Lower body of a palm-sized line-following toy; 100,000 a year. x from the middle, y rearward, z up from the paper, mm.
- Gearbox: feet at z 4.1; its axle gears reach down to z 2.4 at x ±7.7 to ±9.7, y -3. Screws from below at (-13.5, -7.5) and (13.5, 1.5); 1.7 locating holes at (13.5, -7.5) and (-13.5, 1.5).
- Wheels: 12 across, 3 wide, at x ±18.5, y -3, z 6.
- Sensor board: underside z 16.2; screws at (-15.4, -14.25), (8.6, -21.9), (20.9, -12). Optics look down at y -16, x 0 and ±5.
- Push button: 7 across, at (14.2, -15.1).
- Four LR44 cells, in pairs at x ±6.95, y 13.2, with sprung contacts; screwed door, M2 insert at (17.3, 13.2).
- Torso above: seam z 15.4 at the sides; lugs with their undersides at z 18.6 take screws from below at (-9.6, -20.9) and (-7.4, 24.6).
- Side drums: tongues with 7 wide necks drop in at y 0, z 12.1.
- The wheels carry most of about 1 N; the rest needs sliding support. Drops from 850 mm.

This part locates nearly everything, so one moulding carries all the seats. It is ABS, for drops, with a 1.4 mm wall. The tool parts on the seam; the cavity forms everything that opens underneath, and one slide forms the ovals and furrow on the front.

Two domes act as skids. The rear one touches the paper and the front one hangs 1 mm clear, so the tyres keep their load. The wheel slots leave only about 0.5 mm beside each tyre, which helps keep hair out.

Two pegs set the gearbox. One has flats, so a small error in their spacing does not bind. The screws from below sit in wells with 1 mm walls.

The cell bay is a box inside the base, closed but for the ways of the contacts' tabs and the door's tongue, with ribs that hold the contacts, plus and minus in its roof, and a 5 mm gap between the dividers for a fingernail. A sloped dish round the button lets a fingertip follow it.

The part in CadQuery (millimetres):

```python
"""Base."""

import math
import cadquery as cq

FRONT, REAR = -1, 1
BOTH = (1, -1)
DRAFT, PILOT_DRAFT = 0.75, 0.6  # degrees, on ribs and posts, and in blind holes
PLAY = 0.2  # running fit between mouldings
PILOT_D, CLEAR_D, BOSS_D = 1.6, 2.2, 4.2
WELL_D, WELL_WALL, WELL_FLOOR = 4.2, 1, 1.3
DOWEL_D = 1.6
DOWEL_L = 2.2
SOLE_Z = 1.2
BASE_ROWS = [(SOLE_Z, 19.5, 22, 27.3, 2.5), (2.3, 22.1, 24.6, 29.3, 2.45), (4.1, 24.4, 26.6, 30.8, 2.35), (6.7, 26.1, 27.8, 31.7, 2.3),
             (9.8, 27.1, 28.3, 32.1, 2.2), (13.2, 27.5, 28.5, 32.3, 2.15), (16.6, 27.7, 28.7, 32.5, 2.15), (20, 27.9, 28.9, 32.7, 2.15)]
BODY_WALL = 1.4
FLOOR_Z = SOLE_Z + BODY_WALL
SEAM_Z, SEAM_RISE = 15.4, {FRONT: 0.11, REAR: 0.04}  # the seam climbs from the sides
NOTCH_Z, NOTCH_X, NOTCH_TOP_X = 16.5, 7.7, 11
FURROW_X, FURROW_FROM, FURROW_TO, FURROW_DEPTH = 11.3, 0.9, 2.5, 0.45  # it follows the notch, so far under it
OVALS = [(0, 7.2, 5.4, 6.6), (8.1, 6.9, 3.5, 5.2), (-8.1, 6.9, 3.5, 5.2)]  # x, z, width, height
OVAL_DEPTH = 0.45
HUB_Z, HUB_X, HUB_FACE_R, HUB_R = 19.3, 29.3, 10.8, 16.2
BASE_SCREWS = {FRONT: (-9.6, -20.9), REAR: (-7.4, 24.6)}  # x, y
LUG_Z = 18.6
RIB_T = 0.8
TONGUES = [(12.1, 3.2, 27.55), (21.2, 2, 27.65)]  # one in the base's wall and one in the torso's: z, thickness, x of the wall's inside
TONGUE_W = 10.4
TONGUE_NECK = 7
TONGUE_END = 25.6
AXLE_Y = -3
TYRE_W = 3
TRACK = 37
AXLE_X = 7.7
AXLE_GEAR_W = 2
BOX_LOW = 4.1
BOX_FOOT = (13.5, -4.5)
SKIDS = [(-21, 1), (24.4, 0)]  # y, and clearance over the paper: the tyres stand 0.6 under the line between them
SKID_D = 4.6
CELL_D = 11.6
CELL_POCKET = 11.9
BAY_Y = 13.2
BAY_L = 13.9
BAY_WALL = 1.2
DIVIDER_W, DIVIDER_L, NAIL_NOTCH = 2, 2.8, 5  # a fingernail goes between the pockets, and lifts the cells out
DOOR_T, DOOR_SCREW_X, DOOR_EAR_D, DOOR_TONGUE_W = 1.3, 17.3, 6.3, 6
CELL_X, CELL_Z = (CELL_POCKET + DIVIDER_W) / 2, SOLE_Z + DOOR_T + CELL_POCKET / 2
BAY_W, BAY_TOP = 2 * CELL_POCKET + DIVIDER_W + PLAY, CELL_Z + CELL_D / 2 + PLAY
DOOR_BOSS_Z = 7.8
DOOR_BOSS_D = 5
INSERT_D, INSERT_L = 3, 4  # the hole for the M2 heat-set insert, whose knurl melts into its wall, and the insert's length
CONTACT_TAB_W = 3
CONTACT_W = 7.8
GROOVE_W, GROOVE_LIP, GROOVE_LOW, CELL_STOP = 0.5, 1, 5.5, 1.3  # the grooves' lips stop a cell 0.25 past its place, which spares the leaf
POLE_Y, POLE_L, POLE_W, POLE_DEPTH = 3.2, 3.2, 0.8, 0.3  # plus and minus in the roof of each pocket
SENSOR_BOARD_Z = 16.2
SENSOR_Y = -16
SENSOR_PITCH = 5
SENSOR_SCREWS = [(-15.4, -14.25), (8.6, -21.9), (20.9, -12)]  # the power switch stands between the last two
WINDOW_W = 5
SWITCH_AT = (14.2, -15.1)
BUTTON_D = 7
BUTTON_EARS = 9.4
BUTTON_SEAT = 3.8
DISH_SLOPE = 52  # the dish is 11.7 across, and lets a grown fingertip follow the whole stroke


def outline(plane, *points):
    """A closed outline through points (u, v); a third number rounds that corner."""
    corners = [plane.toWorldCoords(p[:2]) for p in points]
    wire = cq.Wire.makePolygon(corners, close=True)
    for corner, point in zip(corners, points):
        if len(point) > 2:
            wire = wire.fillet2D(point[2], [min(wire.Vertices(), key=lambda v: (v.Center() - corner).Length)])
    return cq.Workplane(plane).add(wire).toPending()


def post(tip, root, d, draft=DRAFT):
    """A post, or the pin that forms a hole: d across at its tip, and wider toward its root."""
    tip = cq.Vector(*tip)
    way = cq.Vector(*root) - tip
    if not draft:
        return cq.Workplane(obj=cq.Solid.makeCylinder(d / 2, way.Length, tip, way))
    return cq.Workplane(obj=cq.Solid.makeCone(d / 2, d / 2 + way.Length * math.tan(math.radians(draft)), way.Length, tip, way))


def pilot(mouth, end, d=PILOT_D):
    """A blind hole that is d across at its mouth, and has a little draft."""
    length = (cq.Vector(*end) - cq.Vector(*mouth)).Length
    return post(end, mouth, d - 2 * length * math.tan(math.radians(PILOT_DRAFT)), PILOT_DRAFT)


def rib(xs, ys, zs, toward, draft=DRAFT):
    """A rib or pocket: the box xs, ys, zs at its tip, which points toward "+Z" or "-Z", and wider at its root."""
    (x0, x1), (y0, y1), (z0, z1) = sorted(xs), sorted(ys), sorted(zs)
    w, h, length = x1 - x0, y1 - y0, z1 - z0
    more = length * math.tan(math.radians(draft))
    wedge = cq.Solid.makeWedge(w, length, h, -more, -more, w + more, h + more, cq.Vector(-w / 2, 0, -h / 2))
    up = toward == "+Z"
    return (
        cq.Workplane(obj=wedge)
        .rotate((0, 0, 0), (1, 0, 0), -90 if up else 90)
        .translate(((x0 + x1) / 2, (y0 + y1) / 2, z1 if up else z0))
    )


def oval(degrees, n):
    """A point on the unit superellipse of fullness n."""
    c, s = math.cos(math.radians(degrees)), math.sin(math.radians(degrees))
    r = (abs(c) ** n + abs(s) ** n) ** (-1 / n)
    return r * c, r * s


def ring(points):
    edge = cq.Edge.makeSpline([cq.Vector(*p) for p in points], periodic=True, parameters=[float(i) for i in range(len(points) + 1)])
    return cq.Wire.assembleEdges([edge])


def tub(grow=0.0):
    """The base's smooth form, grown all round."""
    sections = []
    for k, (z, w, front, rear, n) in enumerate(BASE_ROWS):
        below, above = BASE_ROWS[max(k - 1, 0)], BASE_ROWS[min(k + 1, len(BASE_ROWS) - 1)]
        slope = math.atan2(above[1] - below[1], above[0] - below[0]) if k else math.radians(80)
        out, down = grow * math.cos(slope), grow * math.sin(slope) if k else grow
        unit = [oval(90 + 11.25 * i, n) for i in range(32)]
        sections.append(ring([((w + out) * u, ((front if v < 0 else rear) + out) * v, z - down) for u, v in unit]))
    return cq.Workplane(obj=cq.Solid.makeLoft(sections))


def hub(hand, grow=0.0):
    """The round swelling behind a side drum."""
    plane = cq.Plane((0, 0, HUB_Z), (hand, 0, 0), (0, -1, 0.3))
    return outline(
        plane,
        (17, 0),
        (HUB_X + grow, 0),
        (HUB_X + grow, 1.5),
        (HUB_X - 0.4 + grow, HUB_FACE_R + 0.5 + 0.6 * grow, 2.5 + grow),
        (24.6 + 0.5 * grow, HUB_R - 0.6 + grow, 6 + grow),
        (17, HUB_R + 0.4 + grow),
    ).revolve(360, (0, 0, 0), (1, 0, 0))


def under_seam():
    """All that lies under the seam between base and torso."""
    return (
        cq.Workplane("YZ", origin=(-50, 0, 0))
        .polyline([(-50, SEAM_Z + 50 * SEAM_RISE[FRONT]), (0, SEAM_Z), (50, SEAM_Z + 50 * SEAM_RISE[REAR]), (50, -20), (-50, -20)])
        .close()
        .extrude(100)
    )


def notch(grow=0.0):
    """The step of the seam at the front, where the torso reaches down into the base."""
    spread = (NOTCH_TOP_X - NOTCH_X) / 2
    low, x = NOTCH_Z - grow, NOTCH_X + grow / 4
    return (
        cq.Workplane("XZ", origin=(0, -20, 0))
        .polyline([(-x, low), (x, low), (x + 5 * spread, low + 5), (-x - 5 * spread, low + 5)])
        .close()
        .extrude(15)
    )


def dowel(root, length=DOWEL_L):
    """A moulded pin with a lead-in."""
    return cq.Workplane("XY", origin=root).circle(DOWEL_D / 2).extrude(length).faces(">Z").edges().chamfer(0.3)


def gearbox_feet():
    """The feet that are screwed."""
    return [(-hand * BOX_FOOT[0], AXLE_Y + hand * BOX_FOOT[1]) for hand in BOTH]


def ovals(depth):
    shape = cq.Workplane("XY")
    for x, z, w, h in OVALS:
        shape = shape.union(cq.Workplane("XZ", origin=(x, -23, z)).rect(w, h).extrude(depth).edges("|Y").fillet(w / 2 - 0.25))
    return shape


def door_form(z, height, grow=0.0):
    """The door's outline at z, extruded by height."""
    ear_d = DOOR_EAR_D + 2 * grow
    ear = cq.Workplane("XY", origin=(DOOR_SCREW_X - 2, BAY_Y, z)).slot2D(4 + ear_d, ear_d).extrude(height)
    return (
        cq.Workplane("XY", origin=(0, BAY_Y, z))
        .rect(BAY_W + 2 * (BAY_WALL + grow), BAY_L + 2 * (BAY_WALL + grow))
        .extrude(height)
        .edges("|Z")
        .fillet(1 + grow)
        .union(ear)
    )


def bay(grow=0.0):
    return rib((-BAY_W / 2 - grow, BAY_W / 2 + grow), (BAY_Y - BAY_L / 2 - grow, BAY_Y + BAY_L / 2 + grow), (0, BAY_TOP + grow), "+Z", 0.5)


def contact_grooves(hand, end):
    """Two ribs that hold a contact's frame against the wall, each with a lip that leads the cell in and then stops it."""
    edge, low = CONTACT_W / 2 + 0.1, GROOVE_LOW - BAY_TOP
    grooves = cq.Workplane("XY")
    for side in BOTH:
        grooves = grooves.union(rib((side * (edge - GROOVE_LIP), side * (edge + 1)), (-0.5, CELL_STOP - 0.05), (low, 0.5), "-Z", 0.5))
    lead_in = (
        cq.Workplane("YZ")
        .polyline([(CELL_STOP - 0.5, low), (CELL_STOP + 0.5, low), (CELL_STOP + 0.5, low + 3)])
        .close()
        .extrude(CONTACT_W, both=True)
    )
    grooves = grooves.cut(rib((-edge, edge), (-1, GROOVE_W - 0.05), (low - 1, 0.5), "+Z", 0.5)).cut(lead_in)
    # on the end wall of a pocket, under its roof, with y into the pocket
    return grooves.rotate((0, 0, 0), (0, 0, 1), 90 + 90 * end).translate((hand * CELL_X, BAY_Y + end * BAY_L / 2, BAY_TOP))


def pole_marks():
    """The pocket at +x has its plus in front, and the one at -x behind."""
    roof = (0, BAY_Y, BAY_TOP)
    uprights = cq.Workplane("XY", origin=roof).pushPoints([(hand * CELL_X, -hand * POLE_Y) for hand in BOTH]).rect(POLE_W, POLE_L).extrude(POLE_DEPTH)
    return cq.Workplane("XY", origin=roof).rarray(2 * CELL_X, 2 * POLE_Y, 2, 2).rect(POLE_L, POLE_W).extrude(POLE_DEPTH).union(uprights)


def base_holes():
    """All that opens underneath, and the pilots, reliefs and notches that open upward."""
    door_top, tongue = SOLE_Z + DOOR_T, (BAY_Y - DOOR_TONGUE_W / 2 - 0.3, BAY_Y + DOOR_TONGUE_W / 2 + 0.3)
    holes = bay()
    for end in (FRONT, REAR):
        holes = holes.cut(rib((0.1 - DIVIDER_W / 2, DIVIDER_W / 2 - 0.1), (BAY_Y + end * NAIL_NOTCH / 2, BAY_Y + end * (NAIL_NOTCH / 2 + DIVIDER_L)), (CELL_Z - 2, BAY_TOP + 1), "-Z", 0.5))
    for hand in BOTH:
        for end in (FRONT, REAR):
            holes = holes.cut(contact_grooves(hand, end))
    holes = (
        holes.union(pole_marks())
        .union(door_form(door_top, -3, 0.15))
        .union(post((DOOR_SCREW_X, BAY_Y, DOOR_BOSS_Z), (DOOR_SCREW_X, BAY_Y, door_top), DOOR_BOSS_D + 0.8, 3.8))
        .union(pilot((DOOR_SCREW_X, BAY_Y, DOOR_BOSS_Z), (DOOR_SCREW_X, BAY_Y, DOOR_BOSS_Z + INSERT_L + 1), INSERT_D))
        .union(rib((-BAY_W / 2 - 3.6, -BAY_W / 2), tongue, (FLOOR_Z + 0.05, 4.1), "+Z", 0))  # the door's tongue goes under the wall here
        .union(rib((-BAY_W / 2 - BAY_WALL - 0.2, -BAY_W / 2), tongue, (0, 3), "+Z", 0))
    )
    for hand in BOTH:  # ways for the contacts' tabs, wheel slots, reliefs for the axle gears, notches for the drums
        tab = (hand * CELL_X - (CONTACT_TAB_W + PLAY) / 2, hand * CELL_X + (CONTACT_TAB_W + PLAY) / 2)
        for end in (FRONT, REAR):
            holes = holes.union(rib(tab, (BAY_Y + end * BAY_L / 2, BAY_Y + end * (BAY_L / 2 - 1)), (BAY_TOP - 1, BAY_TOP + 2), "+Z", 0))
        holes = (
            holes.union(rib((hand * (TRACK - TYRE_W - 0.8) / 2, hand * (TRACK + TYRE_W + 1) / 2), (AXLE_Y - 5.8, AXLE_Y + 5.8), (0, 5), "+Z", 1))
            .union(rib((hand * (AXLE_X - 0.4), hand * (AXLE_X + AXLE_GEAR_W + 0.4)), (AXLE_Y - 2.2, AXLE_Y + 2.2), (FLOOR_Z - 0.45, 3), "-Z", 5))
            .union(rib((hand * 24, hand * 32), (-TONGUE_NECK / 2 - 0.1, TONGUE_NECK / 2 + 0.1), (TONGUES[0][0] - 0.05, 18), "-Z", 3))
        )
    for (x, y), top in [(at, BOX_LOW - 1.1) for at in gearbox_feet()] + [(at, LUG_Z - WELL_FLOOR) for at in BASE_SCREWS.values()]:
        holes = holes.union(post((x, y, top), (x, y, 0), WELL_D, 0.5)).union(post((x, y, top + 2), (x, y, top - 1), CLEAR_D, 0))
    for x, y in SENSOR_SCREWS:
        holes = holes.union(pilot((x, y, SENSOR_BOARD_Z + 0.2), (x, y, 7)))
    window = cq.Workplane("XY", origin=(0, SENSOR_Y, SOLE_Z - 0.5)).slot2D(2 * SENSOR_PITCH + WINDOW_W, WINDOW_W).extrude(BODY_WALL + 0.6)
    return (
        holes.union(window)
        # the button in its finger dish
        .union(post((*SWITCH_AT, 5), (*SWITCH_AT, 2), BUTTON_D + 0.7, 0))
        .union(post((*SWITCH_AT, BUTTON_SEAT - 1), (*SWITCH_AT, 0), BUTTON_D + 0.6, DISH_SLOPE))
    )


wells = [post((x, y, LUG_Z), (x, y, 0), WELL_D + 2 * WELL_WALL) for x, y in BASE_SCREWS.values()]
webs = [rib((x - RIB_T / 2 + 0.1, x + RIB_T / 2 - 0.1), (y, side * 34), (0, SEAM_Z), "+Z", 0.5) for side, (x, y) in BASE_SCREWS.items()]
x, y = BASE_SCREWS[REAR]
webs += [rib((x - 1.8, x + 1.8), (BAY_Y + BAY_L / 2, y), (0, BAY_TOP + BAY_WALL), "+Z", 0.5)]
x, y = SENSOR_SCREWS[-1]
webs += [rib((x, 32), (y - RIB_T / 2 + 0.1, y + RIB_T / 2 - 0.1), (0, SEAM_Z), "+Z", 0.5)]
webs += [rib((hand * (TONGUE_END - 0.4), hand * 32), (end * (TONGUE_W / 2 + 0.4), end * (TONGUE_W / 2 + 1.6)), (0, SEAM_Z - 0.3), "+Z", 0.5) for hand in BOTH for end in (FRONT, REAR)]  # beside each drum's tongue

over_seam = rib((-45, 45), (-45, 45), (5, 40), "+Z", 0).cut(under_seam())
over_seam = over_seam.union(notch().cut(tub(-BODY_WALL - 0.3)))
for well in wells:
    over_seam = over_seam.cut(well)

base = tub()
for hand in BOTH:
    base = base.union(hub(hand))
base = base.cut(over_seam)
for y, clear in SKIDS:
    skid = outline(
        cq.Plane((0, y, 0), (1, 0, 0), (0, -1, 0)),
        (0, clear),
        (SKID_D / 2 - 0.9, clear + 0.1, 1),
        (SKID_D / 2, SOLE_Z + 0.3),
        (SKID_D / 2 + 0.1, SOLE_Z + 1.1),
        (0, SOLE_Z + 1.1),
    ).revolve(360, (0, 0, 0), (0, 1, 0))
    base = base.union(skid)
base = base.cut(base_holes())
base = base.cut(ovals(10).cut(tub(-OVAL_DEPTH)))
furrow = notch(FURROW_TO).cut(notch(FURROW_FROM)).intersect(rib((-FURROW_X, FURROW_X), (-20, -35), (0, 30), "+Z", 0))
base = base.cut(furrow.cut(tub(-FURROW_DEPTH)))

# the room inside, less all that stands in it
room = tub(-BODY_WALL)
for hand in BOTH:
    room = room.union(hub(hand, -BODY_WALL))
standing = (
    bay(BAY_WALL)
    .union(door_form(SOLE_Z + DOOR_T + BAY_WALL, -4, BAY_WALL))
    .union(post((DOOR_SCREW_X, BAY_Y, DOOR_BOSS_Z + BAY_WALL), (DOOR_SCREW_X, BAY_Y, 0), DOOR_BOSS_D + 3.2, 3.8))
    .union(post((DOOR_SCREW_X - 0.3, BAY_Y, DOOR_BOSS_Z + INSERT_L + 1 + BAY_WALL), (DOOR_SCREW_X - 0.3, BAY_Y, 0), 2 * INSERT_D + 0.6))
)
for x, y in gearbox_feet():
    standing = standing.union(post((x, y, BOX_LOW), (x, y, 0), WELL_D + 2 * WELL_WALL))
for k, (x, y) in enumerate(gearbox_feet()):  # pads under the other two feet, with pegs that set the gearbox; the second peg has flats
    peg = dowel((-x, y, BOX_LOW))
    if k:
        peg = peg.intersect(rib((-x - 0.55, -x + 0.55), (y - 2, y + 2), (0, 10), "+Z", 0))
    standing = standing.union(post((-x, y, BOX_LOW), (-x, y, 0), BOSS_D - 1)).union(peg)
for x, y in SENSOR_SCREWS:
    standing = standing.union(post((x, y, SENSOR_BOARD_Z), (x, y, 0), BOSS_D))
standing = standing.union(post((*SWITCH_AT, BUTTON_SEAT), (*SWITCH_AT, 1), BUTTON_EARS, DISH_SLOPE))
for part in wells + webs:
    standing = standing.union(part)

result = base.cut(room.cut(standing))
```
